- The bone between knuckle and middle joint of a prosthetic finger. Four in a hand, 800 a year.
- Datum: knuckle pin; x runs to the middle joint, z to the palm side. Both joints have 3 mm pins across the finger, 31 mm apart. Each is pressed into one flank by a 3.02 mm neck; its shank is 2.96 mm.
- Between its flanks must fit: the knuckle's cheeks, 12.2 mm wide; the fingertip's root, 11.8 mm; and a 9.2 mm wide link that crosses from one to the other. This link is forked, 7 mm wide inside, and straddles the seat of the drive.
- Drive: a 2.5 mm thick link, between the 0.3 mm flanges of two 3.46 mm bushes that hold its pin, 8 mm from the knuckle pin. While it pulls, that pin lies 27° above x. Pushed from behind, the finger must fold 22° without the drive.
- A return spring's leg, 0.7 mm thick with its middle at z = -2.65, presses on the segment beside the drive.
- Loads: 480 N at the drive pin, 44 N sideways at the middle joint, 38 N from a bag handle at mid-length.
- Neighbouring fingers stand 17.5 mm apart. Dust, splashes.

Strength in thin walls decides the material: 7075, milled from both flanks and then hollowed from the palm side.

The segment is 15.4 mm wide, which leaves about 2 mm to the next finger. Its inside is 12.4 mm wide, so two arms of 1.5 mm carry the pins. A bridge of up to 3.2 mm along the back joins them and leaves the palm side open for the crossing link.

Two lugs near the knuckle, each 1.7 mm thick with 3.2 mm between them, take the drive. Their curved slots lie on the 8 mm radius and run from 27° down to 5°. A grip pulls on the upper end; when the finger is pushed, the bushes travel along the slot. The 480 N make 480 / (2 x 1.7 x 3.46) = 41 MPa on the lugs.

A ledge at z = -3 beside the lugs seats the spring's leg. The pin holes have small lead-ins. A bevelled window goes through both flanks.

The block under the lugs meets the arms in four upright corners. No cutter from the palm side can leave them square, so they have a radius of 1.5 mm; the neighbours leave room for it.

CAD program (OpenSCAD, mm):

```openscad
// First segment.

$fn = 96;

EYE_LEAD = 0.15;
SEGMENT_LENGTH = 31;
SEGMENT_ANGLE = 48;
FINGER_HALF = 7.7;
ARM_IN = 6.2;
LUG_OUT = 3.3;
LUG_IN = 1.6;
PIN_D = 3;
RUN = 0.04;
WINDOW_BEVEL = 0.5;
SEGMENT_EDGE = [[3.9, 1.8], [12.5, -3], [26.4, 1.4], [28, 2.2], [29.7, 2.8], [34.1, 0], [31, -3.1], [26.5, -4.9], [22.6, -7.6], [21.8, -9.5],
                [22, -11.6], [11, -14.2], [0.8, -12.3], [-0.3, -7.4], [-2.9, -3.2], [-2.4, 3.6]];
SEGMENT_WINDOW = [[4.8, -6.4], [11, -6.7], [17, -7.6], [18.2, -9.1], [17.2, -10.5], [11, -11.6], [4.4, -10.3], [3, -8.2]];
WEB_X0 = 4.1;
WEB_X1 = 11;
BRIDGE_Z = -11;
LEDGE_Z = -3;
WEB_R = 1.5;  // left by the cutter where the block under the lugs meets the arms
CRANK = 8;
CRANK_ANGLE = 75;
FREE_FOLD = 22;
LUG_R = 3;
CRANK_BUSH = 3.5;

ARC_STEPS = 32;
eps = 0.01;

function polar(radius, angle, about = [0, 0]) = about + radius * [cos(angle), sin(angle)];

function unit(v) = v / norm(v);

// Centre of the circle through three points.
function centre(a, b, c) =
    let (d = 2 * (a.x * (b.y - c.y) + b.x * (c.y - a.y) + c.x * (a.y - b.y)))
    [(a * a) * (b.y - c.y) + (b * b) * (c.y - a.y) + (c * c) * (a.y - b.y),
     (a * a) * (c.x - b.x) + (b * b) * (a.x - c.x) + (c * c) * (b.x - a.x)] / d;

// Points of the arc from a through b to c, without c itself.
function arc(a, b, c) =
    let (m = centre(a, b, c),
         start = atan2(a.y - m.y, a.x - m.x),
         end = atan2(c.y - m.y, c.x - m.x),
         ccw = cross(b - a, c - b) > 0,
         sweep = ccw ? (end - start + 360) % 360 : -((start - end + 360) % 360))
    [for (i = [0 : ARC_STEPS - 1]) polar(norm(a - m), start + sweep * i / ARC_STEPS, m)];

// Points of a corner at p, between its neighbours a and b, rounded to radius r.
function corner(a, p, b, r) =
    let (u = unit(a - p),
         v = unit(b - p),
         half = acos(u * v) / 2,
         m = p + unit(u + v) * r / sin(half),
         from = p + u * r / tan(half) - m,
         start = atan2(from.y, from.x),
         sweep = -sign(cross(u, v)) * (180 - 2 * half))
    [for (i = [0 : ARC_STEPS]) polar(r, start + sweep * i / ARC_STEPS, m)];

// A polygon of [x, y, radius] corners.
module outline(points) {
    n = len(points);
    xy = [for (p = points) [p[0], p[1]]];
    polygon([for (i = [0 : n - 1])
        each points[i][2] > 0
            ? corner(xy[(i + n - 1) % n], xy[i], xy[(i + 1) % n], points[i][2])
            : [xy[i]]]);
}

// A closed chain of arcs: every second point lies in the middle of one.
module arched(points) {
    n = len(points);
    polygon([for (k = [0 : 2 : n - 1]) each arc(points[k], points[k + 1], points[(k + 2) % n])]);
}

module oblong(u0, u1, v0, v1, radius = 0) {
    outline([[u0, v0, radius], [u1, v0, radius], [u1, v1, radius], [u0, v1, radius]]);
}

module arc_slot(radius, middle, angle, width) {
    a0 = middle - angle / 2;
    a1 = middle + angle / 2;
    polygon(concat(
        [for (i = [0 : ARC_STEPS]) polar(radius + width / 2, a0 + angle * i / ARC_STEPS)],
        [for (i = [0 : ARC_STEPS]) polar(radius - width / 2, a1 - angle * i / ARC_STEPS)]));
    for (a = [a0, a1])
        rotate(a) translate([radius, 0]) circle(d = width);
}

// Extrudes a sketch in (x, z).
module along_y(y0, y1) {
    translate([0, y1, 0]) rotate([90, 0, 0]) linear_extrude(y1 - y0) children();
}

// Extrudes a sketch in (x, y).
module along_z(z0, z1) {
    translate([0, 0, z0]) linear_extrude(z1 - z0) children();
}

module both_sides() {
    children();
    mirror([0, 1, 0]) children();
}

// A pin's hole along y at (x, z), with a lead-in on both flanks.
module eye(at, d, half) {
    lead_r = d / 2 + EYE_LEAD;
    translate([at[0], 0, at[1]]) {
        rotate([90, 0, 0]) cylinder(d = d, h = 2 * half + 2, center = true);
        both_sides()
            translate([0, half + eps, 0]) rotate([90, 0, 0])
                cylinder(r1 = lead_r + eps, r2 = d / 2 - EYE_LEAD, h = 2 * EYE_LEAD + eps);
    }
}

// The crank pin's bushes pull on the upper end; the rest lets the finger fold when it is pushed.
module fold_slot() {
    arc_slot(CRANK, CRANK_ANGLE - SEGMENT_ANGLE - FREE_FOLD / 2, FREE_FOLD, CRANK_BUSH + RUN);
}

module lug_outline() {
    top = polar(CRANK, CRANK_ANGLE - SEGMENT_ANGLE).y + LUG_R;
    outline([[WEB_X0, -5, 0], [WEB_X0, top, LUG_R], [9.3, top, LUG_R], [WEB_X1, 2.2, 4], [WEB_X1, -5, 0]]);
}

module window() {
    along_y(-10, 10) arched(SEGMENT_WINDOW);
    both_sides()
        hull() {
            along_y(FINGER_HALF - WINDOW_BEVEL - eps, FINGER_HALF - WINDOW_BEVEL)
                arched(SEGMENT_WINDOW);
            along_y(FINGER_HALF, FINGER_HALF + eps)
                offset(delta = WINDOW_BEVEL) arched(SEGMENT_WINDOW);
        }
}

module segment() {
    difference() {
        along_y(-FINGER_HALF, FINGER_HALF) arched(SEGMENT_EDGE);
        window();
        along_z(BRIDGE_Z + 0.8, 10) oblong(-10, WEB_X0, -ARM_IN, ARM_IN, WEB_R);
        along_z(BRIDGE_Z, 10) oblong(WEB_X1, 40, -ARM_IN, ARM_IN, WEB_R);
        // seat of the return spring's leg, and room for the knuckle's eyes
        along_z(LEDGE_Z, 10) oblong(0, 15, -ARM_IN, ARM_IN);
        for (x = [0, SEGMENT_LENGTH])
            eye([x, 0], PIN_D, FINGER_HALF);
    }
    both_sides()
        along_y(LUG_IN, LUG_OUT)
            difference() {
                lug_outline();
                fold_slot();
            }
}

segment();
```
